Central housing of a sealed servo, 500 a year. Datum: output axis; z from the lower joint.
- Cases above (z 31.8) and below share its 64.2 x 34, R5 outline, centred at x 14.8. M3 screws on both faces: (-13.7, ±13.4), (23.7, ±14), (43.3, ±13.4); 2 mm dowels (11, ±13); 1 mm seal cords; IP67.
- Output bearing 16 x 5, top at z 31.8, 450 N.
- Potentiometer beneath: 13 across, 3.3 high, top z 25.6, tab 7 wide to x 10. M3 clamp screws (0, ±10.6).
- Motor 22 x 32, x 29.95, face z 27.8, collar 7 across, two M2 screws 14 apart; 2 W heat.
- Gear pin 2.5 x 12, x 16.45, 5.5 proud.
- Gear bridge on top: M2 (5.6, ±10), (41.4, 6.2); 2 mm dowels (2.6, 12), (41.4, -6.2).
- M14 receptacle through the -x wall, z 11; inner flange 18.2, flat 6.25 below centre.
- Room for leads.

Many bores must line up in one sealed body, and 500 a year suits milling from 6061-T6 bar, anodised.

The top stays a solid deck, 10.3 mm thick over the wiring pocket, to hold the output bearing in a 15.99 mm seat. Over the motor it is 4 mm thick. A 7 mm hole there centres the collar, and the M2 heads are sunk so that gears can run above them.

The motor slides up a 22.2 mm bore. Six slots on each of three faces, 3 mm wide and 3 mm deep, add cooling surface and still leave at least 2.8 mm to that bore. Beside the bore lies a lead pocket with 3 mm outer walls and R3.2 corners for a 6 mm cutter.

Each joint face has a groove 1.3 wide and 0.8 deep. It squeezes the cord by a fifth and passes inside the screws, so their holes stay outside the seal. The receptacle's hole has a flat against turning, and its flange sits in a recess that leaves 2.5 mm of wall.

The part in CadQuery (millimetres):

```python
"""Middle case."""

import cadquery as cq
from math import radians, tan

BODY_L, BODY_W, BODY_R = 64.2, 34, 5
CENTRE_X = 14.8
JOINT_Z = 16.5
DECK_Z = 48.3
EDGE_BREAK, LEAD_IN, SEAM_CHAMFER = 0.2, 0.3, 0.15
END_X = CENTRE_X - BODY_L / 2
CORNER_INSET = 3.6
MID_SCREW_X = 23.7
MID_SCREW_Y = 14
CASE_SCREWS = [(x, side * y) for x, y in ((END_X + CORNER_INSET, BODY_W / 2 - CORNER_INSET), (MID_SCREW_X, MID_SCREW_Y),
                                          (END_X + BODY_L - CORNER_INSET, BODY_W / 2 - CORNER_INSET)) for side in (-1, 1)]
SLOT_Z, SLOT_H, SLOT_PITCH, SLOT_COUNT, SLOT_DEPTH, SLOT_CUTTER_D = 19.7, 3, 4.5, 6, 3, 16
SIDE_SLOT_X, SIDE_SLOT_RUN, END_SLOT_RUN = 33.8, 6, 14
SLOT_STANDOFF = SLOT_CUTTER_D / 2 - SLOT_DEPTH
POCKET_WALL = 3
POCKET_R = 3.2
POCKET_BOSS_R = 4.4
DOWEL_BOSS_R = 2.1
GROOVE_W = 1.3
GROOVE_DEPTH = 0.8
GROOVE_INSET = 1.55
GROOVE_SCREW_R = 2.95
GROOVE_BLEND = 2
DOWEL_D = 2
DOWEL_L = 5
TIGHT = 0.01
CASE_DOWELS = [(11, side * 13) for side in (-1, 1)]
UPPER_TAP = (3, 7.5, 2.5, 9, 140)
LOWER_TAP = (3, 6.5, 2.5, 8, 140)
RETAINER_TAP = (3, 5.8, 2.5, 6.7, 140)
BRIDGE_TAP = (2, 6.4, 1.6, 7.2, 140)
DOWEL_SEAT = (DOWEL_D, DOWEL_L / 2, 1.8, DOWEL_L / 2 + 0.6, 180)
GEAR_PIN_D = 2.5
GEAR_PIN_SEAT = (GEAR_PIN_D - TIGHT, 6.5, 2.3, 7.1, 180)
BACKLASH = 0.02
CLOSE_BACKLASH = 0.01
MOTOR_PINION, FIRST_WHEEL = (0.3, 14, 0.4, BACKLASH), (0.3, 76, -0.4, BACKLASH)
FIRST_PINION, SECOND_WHEEL = (0.4, 15, 0.4, BACKLASH), (0.4, 52, -0.4, BACKLASH)
SECOND_PINION, THIRD_WHEEL = (0.5, 12, 0.4, CLOSE_BACKLASH), (0.5, 39, -0.4, CLOSE_BACKLASH)
THIRD_PINION, OUTPUT_WHEEL = (0.6, 12, 0.4, CLOSE_BACKLASH), (0.6, 45, -0.4, CLOSE_BACKLASH)
THIRD_X = THIRD_PINION[0] * (THIRD_PINION[1] + OUTPUT_WHEEL[1]) / 2
SECOND_X = THIRD_X + SECOND_PINION[0] * (SECOND_PINION[1] + THIRD_WHEEL[1]) / 2
FIRST_X = SECOND_X - FIRST_PINION[0] * (FIRST_PINION[1] + SECOND_WHEEL[1]) / 2
MOTOR_X = FIRST_X + MOTOR_PINION[0] * (MOTOR_PINION[1] + FIRST_WHEEL[1]) / 2
SUNK_SCREWS, END_SCREW = [(5.6, side * 10) for side in (-1, 1)], (41.4, 6.2)
BRIDGE_SCREWS, BRIDGE_DOWELS = [*SUNK_SCREWS, END_SCREW], [(2.6, 12), (END_SCREW[0], -END_SCREW[1])]
M2_HOLE, M2_SINK_D, M2_SINK = 2.2, 4.2, 2.2
BEARING_D = 16
BEARING_W = 5
BEARING_RELIEF_D = 13.5
BEARING_SEAT_D = BEARING_D - TIGHT
MOTOR_FACE_Z = 44.3
MOTOR_BORE_D = 22.2
MOTOR_PILOT_D = 7
MOTOR_PCD = 14
MOTOR_SCREWS = [(MOTOR_X + side * MOTOR_PCD / 2, 0) for side in (-1, 1)]
POCKET_Z = 38
MOTOR_WALL = 1.5
POT_Z = POCKET_Z + GROOVE_DEPTH
POT_D = 13
POT_H = 3.3
POT_TAB_W = 7
POT_TAB_X = 6.5
POT_PLAY = 0.1
POT_WAY_D = 9
RETAINER_SCREWS = [(0, side * 10.6) for side in (-1, 1)]
SOCKET_Z = 27.5
SOCKET_THREAD_D = 14
SOCKET_WALL = 2.5
SOCKET_HOLE_D = 14.1
SOCKET_FLAT = 6.4
SOCKET_SEAT_D = 18.6


def level(z):
    return cq.Workplane("XY", origin=(0, 0, z))


def from_above(tool, points, z):
    return level(z).pushPoints(points).eachpoint(lambda loc: tool.val().moved(loc), True)


def from_below(tool, points, z):
    return from_above(tool.rotate((0, 0, 0), (1, 0, 0), 180), points, z)


def turned(points):
    """A section of (radius, height) corners, turned about z."""
    return cq.Workplane("XZ").polyline(points).close().revolve(360, (0, 0), (0, 1))


def blind_hole(d, depth, core_d, core_depth, point, lead=EDGE_BREAK):
    """The room of a tapped or reamed hole, with its lead-in and the drilled end below it."""
    tip = core_depth + (core_d / 2 / tan(radians(point / 2)) if point < 180 else 0)
    return turned([(0, 0), (0, -tip), (core_d / 2, -core_depth), (core_d / 2, -depth), (d / 2, -depth), (d / 2, -lead), (d / 2 + lead, 0)])


def seat(d, depth, lead=LEAD_IN):
    """The room of a flat-bottomed bore with its lead-in."""
    return turned([(0, 0), (0, -depth), (d / 2, -depth), (d / 2, -lead), (d / 2 + lead, 0)])


def groove():
    """The seal's groove, passing inside the six screws."""
    centre_line = (
        cq.Sketch()
        .push([(CENTRE_X, 0)])
        .rect(BODY_L - 2 * GROOVE_INSET, BODY_W - 2 * GROOVE_INSET)
        .push(CASE_SCREWS)
        .circle(GROOVE_SCREW_R, mode="s")
        .reset()
        .clean()
        .vertices()
        .fillet(GROOVE_BLEND)
        .reset()
        .wires()
        .val()
    )
    flanks = [*centre_line.offset2D(GROOVE_W / 2), *centre_line.offset2D(-GROOVE_W / 2)]
    return level(0).newObject(flanks).toPending().extrude(GROOVE_DEPTH)


def pocket_plan():
    """The wiring pocket of the middle case, up to the wall round the motor."""
    length = MID_SCREW_X - END_X - POCKET_WALL
    return (
        cq.Sketch()
        .push([(END_X + POCKET_WALL + length / 2, 0)])
        .rect(length, BODY_W - 2 * POCKET_WALL)
        .push(CASE_SCREWS)
        .circle(POCKET_BOSS_R, mode="s")
        .push(CASE_DOWELS)
        .circle(DOWEL_BOSS_R, mode="s")
        .push([(MOTOR_X, 0)])
        .circle(MOTOR_BORE_D / 2 + MOTOR_WALL, mode="s")
        .reset()
        .clean()
        .vertices()
        .fillet(POCKET_R)
        .reset()
    )


def socket_hole_plan():
    """The receptacle's cut-out; its flat keeps the shell from turning."""
    flat_y = -SOCKET_FLAT - (SOCKET_HOLE_D - SOCKET_THREAD_D) / 2
    return (
        cq.Sketch()
        .circle(SOCKET_HOLE_D / 2)
        .push([(0, flat_y - SOCKET_HOLE_D / 2)])
        .rect(SOCKET_HOLE_D, SOCKET_HOLE_D, mode="s")
        .reset()
        .clean()
        .vertices("<Y")
        .fillet(POCKET_R)
        .reset()
    )


def z(height):
    return height - JOINT_Z


top = z(DECK_Z)
case = (
    cq.Workplane("XY", origin=(CENTRE_X, 0, 0))
    .rect(BODY_L, BODY_W)
    .extrude(top)
    .edges("|Z")
    .fillet(BODY_R)
    .faces("|Z")
    .edges()
    .chamfer(SEAM_CHAMFER)
)
slots = (
    level(z(SLOT_Z))
    .pushPoints([(SIDE_SLOT_X, side * (BODY_W / 2 + SLOT_STANDOFF)) for side in (-1, 1)])
    .slot2D(SIDE_SLOT_RUN + SLOT_CUTTER_D, SLOT_CUTTER_D)
    .pushPoints([(END_X + BODY_L + SLOT_STANDOFF, 0)])
    .slot2D(END_SLOT_RUN + SLOT_CUTTER_D, SLOT_CUTTER_D, 90)
    .extrude(SLOT_H)
)
for k in range(SLOT_COUNT):
    case = case.cut(slots.translate((0, 0, k * SLOT_PITCH)))

# Wiring pocket, sensor recess and motor bore
pot_depth = POT_Z + POT_H - POCKET_Z
pot_tab_w = POT_TAB_W + 2 * POT_PLAY
case = (
    case.cut(level(0).placeSketch(pocket_plan()).extrude(z(POCKET_Z)))
    .cut(level(z(POCKET_Z)).circle(POT_D / 2 + POT_PLAY).extrude(pot_depth))
    .cut(level(z(POCKET_Z)).center(POT_TAB_X / 2, 0).slot2D(POT_TAB_X + pot_tab_w, pot_tab_w).extrude(pot_depth))
    .cut(from_below(seat(MOTOR_BORE_D, z(MOTOR_FACE_Z), EDGE_BREAK), [(MOTOR_X, 0)], 0))
    .cut(from_below(blind_hole(*RETAINER_TAP), RETAINER_SCREWS, z(POCKET_Z)))
)

# Receptacle's cut-out, and the seat for its flange behind the wall
wall = cq.Workplane("YZ", origin=(END_X, 0, z(SOCKET_Z)))
case = case.cut(wall.placeSketch(socket_hole_plan()).extrude(POCKET_WALL))
flange_seat = cq.Workplane("YZ", origin=(END_X + SOCKET_WALL, 0, z(SOCKET_Z))).circle(SOCKET_SEAT_D / 2).extrude(POCKET_R)
case = case.cut(flange_seat)

# Seal grooves, screws and dowels of both joints
seal_groove = groove()
case = (
    case.cut(seal_groove)
    .cut(seal_groove.translate((0, 0, top - GROOVE_DEPTH)))
    .cut(from_above(blind_hole(*UPPER_TAP, EDGE_BREAK / 2), CASE_SCREWS, top))
    .cut(from_below(blind_hole(*LOWER_TAP, EDGE_BREAK / 2), CASE_SCREWS, 0))
    .cut(from_above(blind_hole(*DOWEL_SEAT), CASE_DOWELS + BRIDGE_DOWELS, top))
    .cut(from_below(blind_hole(*DOWEL_SEAT), CASE_DOWELS, 0))
)

# Gear deck
case = (
    case.cut(from_above(seat(BEARING_SEAT_D, BEARING_W), [(0, 0)], top))
    .cut(from_above(blind_hole(*GEAR_PIN_SEAT), [(FIRST_X, 0)], top))
    .cut(from_above(blind_hole(*BRIDGE_TAP, EDGE_BREAK / 2), BRIDGE_SCREWS, top))
    .copyWorkplane(level(top))
    .pushPoints([(0, 0)])
    .hole(BEARING_RELIEF_D, BEARING_W + LEAD_IN)
    .pushPoints([(0, 0)])
    .hole(POT_WAY_D, DECK_Z - POCKET_Z)
    .pushPoints([(MOTOR_X, 0)])
    .hole(MOTOR_PILOT_D, DECK_Z - MOTOR_FACE_Z)
    .pushPoints(MOTOR_SCREWS)
    .cboreHole(M2_HOLE, M2_SINK_D, M2_SINK, DECK_Z - MOTOR_FACE_Z)
)

result = case
```
